Two uprights form the moving stage of a pallet stacker's mast. The fork carriage climbs inside them. Heights are from the floor with the mast lowered.

- Carriage rollers, 91.2 mm across and 24 wide, run inside each upright. Each side has two, 260 mm apart; the lowest starts at 140 and the highest ends at 1,600.
- At full load the carriage puts a bending moment of 4.7 kN m into each upright, through those two rollers.
- A chain wheel's stub is welded inside at 1,782, a crossbar on the front from 1,660 to 1,720, and roller stubs on the back.
- The stacker's legs lie underneath, up to 79.
- The fixed mast starts 43 mm outside the rollers' inner ends.
- 200 a year, indoors.

The rollers need two parallel tracks joined by a back, which is a channel. I saw it from a heavy section in S355, 120 x 40 mm with 14 mm walls. At 200 a year, cutting a stock section needs no tooling.

Inside, the tracks are 92 mm apart, so the 91.2 mm rollers have 0.8 mm of play. The 40 mm depth holds the rollers' full width and stays clear of the fixed mast.

The section's modulus is about 67,900 mm³, so 4.7 kN m gives 69 MPa. Each roller presses with 4.7 / 0.26 = 18 kN, and the thick flanges are there for that local load.

The channel runs from 84 to 1,845 mm. Its foot clears the legs by 5 mm, and its top stands 63 mm above the chain wheel's axis. It has no holes, so one piece serves left and right. The sawn edges are chamfered 0.3 mm after cutting; the program draws them sharp.

The part in FreeCAD (millimetres):

```python
"""Inner channel."""

import FreeCAD as App
import Part
from FreeCAD import Vector

MAST = (120, 40, 14)
MAST_TOP = 1845
INNER_FOOT = 84

z0 = INNER_FOOT
height = MAST_TOP - z0

width, flange, wall = MAST
channel = Part.makeBox(width, flange, height, Vector(-width / 2, 0, z0))
inside = Part.makeBox(width - 2 * wall, flange, height, Vector(-width / 2 + wall, wall, z0))
channel = channel.cut(inside)

result = channel
Part.show(result)
```
